This housing, without its lid, protects a survey boat's electronics from drips and bilge water. It holds two boards (72 x 128 and 46 x 70 mm), five modules up to 42 x 69 mm and two speed controllers of 36 x 73 mm; their leads arch up to 59 mm above the housing's underside. From the centre of its underside, with x aft, four M3 threads in a cooled plate of 186 x 250 mm hold it at (-42, ±40) and (41, ±69) mm. 27 W must pass down into that plate. Eleven panel sockets face forward: one M24, two M20, five M12 and three 1/4-inch coaxial, standing out 12 mm at most. A separate rim, 1.5 mm thick and 184.5 x 250.5 mm, is welded on the walls' top edge all round and seats the lid's gasket. With sockets and lid it must lift through an opening of 210 x 300 mm, and 80 mm of height is free. Shocks reach 5 g. 150 a year.

Heat decides the material: the controllers sit on the floor, and aluminium carries the 27 W straight into the plate. A plastic case would hold it in. At 150 a year I laser cut one blank of 1.5 mm 5052 and fold up four walls, long ones first.

The box is 186 x 252 mm, which covers the plate. With 12 mm of socket in front it is 198 mm long and passes the 210 mm opening, with room for a lid's skirt. A height of 60.5 mm clears the leads and leaves nearly 20 mm for the rim and lid.

All eleven sockets share the fore wall, so every plug is reached from one side. Their holes have two flats, which keep a socket from turning as its ring is tightened. The floor has holes for press-in studs and stand-offs, and four of 3.4 mm for the fixing screws, which have an O-ring under the head to keep bilge water out. The walls stop 3 mm short of each corner for the bends, and those gaps are filled with sealant.

The part in CadQuery (millimetres):

```python
"""Electronics box."""

import cadquery as cq

BOX = (186, 252, 60.5)
BOX_WALL = 1.5
RADIO_X, PILOT_X, BOX_ROW, MODULE_EARS = -64, -22, 74, 60
LOGGER_HOLES = (38, 62)
POWER_X = 41
POWER_HOLES = (62, 118)
ESC_Y = 92
ESC_EARS = 64
SIDES = (-1, 1)  # port, starboard


def grid(length, width):
    return [(i * length / 2, j * width / 2) for i in SIDES for j in SIDES]


def shifted(points, x, y=0):
    return [(x + a, y + b) for a, b in points]


BOX_FEET = [(x, s * y) for x, y in ((-42, 40), (POWER_X, 69)) for s in SIDES]
MODULES = {"Control receiver": (RADIO_X, -BOX_ROW), "Cellular modem": (RADIO_X, 0), "Network radio": (RADIO_X, BOX_ROW), "Autopilot": (PILOT_X, -BOX_ROW), "Sounder module": (PILOT_X, BOX_ROW)}
EAR_STUDS = [(x, y + s * MODULE_EARS / 2) for x, y in MODULES.values() for s in SIDES] + [(POWER_X + k * ESC_EARS / 2, s * ESC_Y) for s in SIDES for k in SIDES]
BOARD_SCREWS = shifted(grid(*LOGGER_HOLES), PILOT_X) + shifted(grid(*POWER_HOLES), POWER_X)
BOX_FLOOR_HOLES = [(3, EAR_STUDS), (4.2, BOARD_SCREWS), (3.4, BOX_FEET)]
SMA = 6.35
CONNECTOR_FLATS = 0.9
CONNECTOR_PLAY = 0.2
CIRCUITS = {"power": (24, 2, 120, 13), "motor": (20, 3, 90, 6.5), "puck": (12, 8, 60, 3), "leak": (12, 2, 100, 3), "receiver": (12, 4, 140, 4.5), "sounder": (12, 3, 160, 4), "data": (12, 4, 120, 3.5), "coax": (SMA, 1, 0, 4)}
LARGE_Z, SIGNAL_Z, COAX_Z = 40, 35, 52
WALL_SOCKETS = {"port": ("motor", -104, LARGE_Z), "starboard": ("motor", 104, LARGE_Z), "power": ("power", 22, LARGE_Z),
                **{name: (name, y, SIGNAL_Z) for name, y in (("puck", -64), ("leak", -41), ("receiver", -18), ("sounder", 53), ("data", 76))},
                **{name: ("coax", y, COAX_Z) for name, y in (("Cellular modem", -4), ("Network radio", 65), ("Control receiver", -78))}}
WALL_AT = {name: (-BOX[0] / 2, y, z) for name, (_, y, z) in WALL_SOCKETS.items()}
WALL_THREAD = {name: CIRCUITS[circuit][0] for name, (circuit, *_) in WALL_SOCKETS.items()}


def two_flats(d, play=0):
    return cq.Sketch().circle((d + play) / 2).rect(CONNECTOR_FLATS * d + play, 2 * d, mode="i")


def folded_pan(length, width, height):
    """A floor with four walls bent up from it."""
    bend = 2 * BOX_WALL
    pan = cq.Workplane("XY")
    for plane, span, run in (("XZ", length, width), ("YZ", width, length)):
        side = span / 2
        channel = (
            cq.Workplane(plane)
            .moveTo(-side, height)
            .lineTo(-side, bend)
            .tangentArcPoint((bend, -bend))
            .lineTo(side - bend, 0)
            .tangentArcPoint((bend, bend))
            .lineTo(side, height)
            .lineTo(side - BOX_WALL, height)
            .lineTo(side - BOX_WALL, bend)
            .tangentArcPoint((-BOX_WALL, -BOX_WALL))
            .lineTo(bend - side, BOX_WALL)
            .tangentArcPoint((-BOX_WALL, BOX_WALL))
            .lineTo(BOX_WALL - side, height)
            .close()
            .extrude(run / 2 - bend, both=True)
        )
        pan = pan.add(channel) if not pan.vals() or not isinstance(pan.val(), cq.Shape) else pan.union(channel)
    return pan


# Holds all the boards and modules. Sealed corners, sockets and screws, flush studs, blind stand-offs and the lid's gasket keep out drips and bilge water. The gasket's rim is a separate piece, welded on top and not drawn here
box = folded_pan(*BOX)
for d, points in BOX_FLOOR_HOLES:
    box = box.cut(cq.Workplane("XY").pushPoints(points).circle(d / 2).extrude(BOX_WALL))
for name, at in WALL_AT.items():
    socket = two_flats(WALL_THREAD[name], CONNECTOR_PLAY)
    box = box.cut(cq.Workplane("YZ", origin=at).placeSketch(socket).extrude(BOX_WALL))

result = box
```
